A carbon brush must slide straight toward a commutator while its current is led away. Each motor has two such boxes, so 100,000 are needed a year. Radii count from the commutator's axis, heights from the carrier plate on which the box stands.

- Brush: 6 x 6 mm, 9 long, reaching from radius 11 to 20 when new, and free to wear by 4 mm. A copper braid 1.4 mm thick leaves its upper side, 2 mm from its outer end, and is soldered to the box.
- Spring: a coil 5 mm across behind the brush, 4.8 long when new, pushing with 2 N.
- Plate: phenolic, 1.6 thick, radius 25.6, with two slots of 4.3 x 1.06 at radius 19. They reach from 3.075 to 4.135 mm either side of the centre line.
- A supply lead is soldered on behind the plate; 8 A.

The box guides, conducts and takes solder, so it is brass. Strip 0.46 mm thick is stamped and folded into a channel, and the plate itself serves as the fourth wall.

Inside it measures 6.25 x 6.25 mm, giving the brush 0.25 mm of play. It starts at radius 12.5, 1.5 mm from the commutator, so the brush is held close to its working face.

The braid travels with the brush from radius 18 to 14. A slot 2 mm wide in the roof, open at the front and ending at radius 20, lets it pass.

A flap folded down from the roof at radius 24.8 is the spring's seat: 20 + 4.8.

Two tabs 4 mm wide go through the plate's slots and are bent outward by 2.5 mm. They fix the box without rivets and give the lead a place to be soldered.

CAD program (FreeCAD, mm):

```python
"""Brush guide. Stands on the plate at z = 0; its two tabs pass through the plate and are bent over."""

import FreeCAD as App
import Part
from FreeCAD import Vector

COMM_R = 11
PLATE_T = 1.6
BRUSH_W = 6
BRUSH_L = 9
BRUSH_PLAY = 0.25
GUIDE_T, GUIDE_BEND, GUIDE_IN, GUIDE_BACK, GUIDE_SLOT, TAB_R, TAB_W, TAB_L = 0.46, 0.4, 12.5, 24.8, 2, 19, 4, 2.5
GUIDE_W = BRUSH_W + BRUSH_PLAY
tabs_straight = False

half, top, outer = GUIDE_W / 2 + GUIDE_T, GUIDE_W + GUIDE_T, GUIDE_BEND + GUIDE_T
length = GUIDE_BACK - GUIDE_BEND - 0.6 - GUIDE_IN


def channel_block(width, height, radius):
    """Block along x with its two long top edges rounded."""
    box = Part.makeBox(length, width, height, Vector(GUIDE_IN, -width / 2, 0))
    edges = [e for e in box.Edges if e.CenterOfMass.z > height - 0.01 and e.BoundBox.XLength > length / 2]
    return box.makeFillet(radius, edges)


def back_block(x_end, height, radius):
    """Block behind the channel with its top back edge rounded."""
    x, y, z = GUIDE_IN + length, GUIDE_W / 2 - GUIDE_BEND - 0.2, 0.3
    box = Part.makeBox(x_end - x, 2 * y, height - z, Vector(x, -y, z))
    edges = [e for e in box.Edges if e.CenterOfMass.x > x_end - 0.01 and e.CenterOfMass.z > height - 0.01]
    return box.makeFillet(radius, edges)


channel = channel_block(2 * half, top, outer).cut(channel_block(GUIDE_W, GUIDE_W, GUIDE_BEND))

# back wall, the spring's seat
back = back_block(GUIDE_BACK + GUIDE_T, top, outer).cut(back_block(GUIDE_BACK, GUIDE_W, GUIDE_BEND))

# way for the brush's tail
slot_r = GUIDE_SLOT / 2
slot_end = COMM_R + BRUSH_L
arc = Part.Arc(
    Vector(slot_end - slot_r, -slot_r, GUIDE_W),
    Vector(slot_end, 0, GUIDE_W),
    Vector(slot_end - slot_r, slot_r, GUIDE_W),
)
sides = Part.makePolygon([
    Vector(slot_end - slot_r, slot_r, GUIDE_W),
    Vector(GUIDE_IN, slot_r, GUIDE_W),
    Vector(GUIDE_IN, -slot_r, GUIDE_W),
    Vector(slot_end - slot_r, -slot_r, GUIDE_W),
])
slot = Part.Face(Part.Wire([arc.toShape()] + sides.Edges)).extrude(Vector(0, 0, GUIDE_T))

inner, deep = GUIDE_W / 2, -PLATE_T - GUIDE_T
if tabs_straight:
    points = [(inner, 0), (inner, deep - TAB_L), (half, deep - TAB_L), (half, 0)]
else:
    points = [(inner, 0), (inner, deep), (half + TAB_L, deep), (half + TAB_L, -PLATE_T), (half, -PLATE_T), (half, 0)]
profile = Part.makePolygon([Vector(TAB_R - TAB_W / 2, y, z) for y, z in points + points[:1]])
tab = Part.Face(profile).extrude(Vector(TAB_W, 0, 0))
other_tab = tab.mirror(Vector(0, 0, 0), Vector(0, 1, 0))

result = channel.multiFuse([back, tab, other_tab]).cut(slot).removeSplitter()
Part.show(result)
```
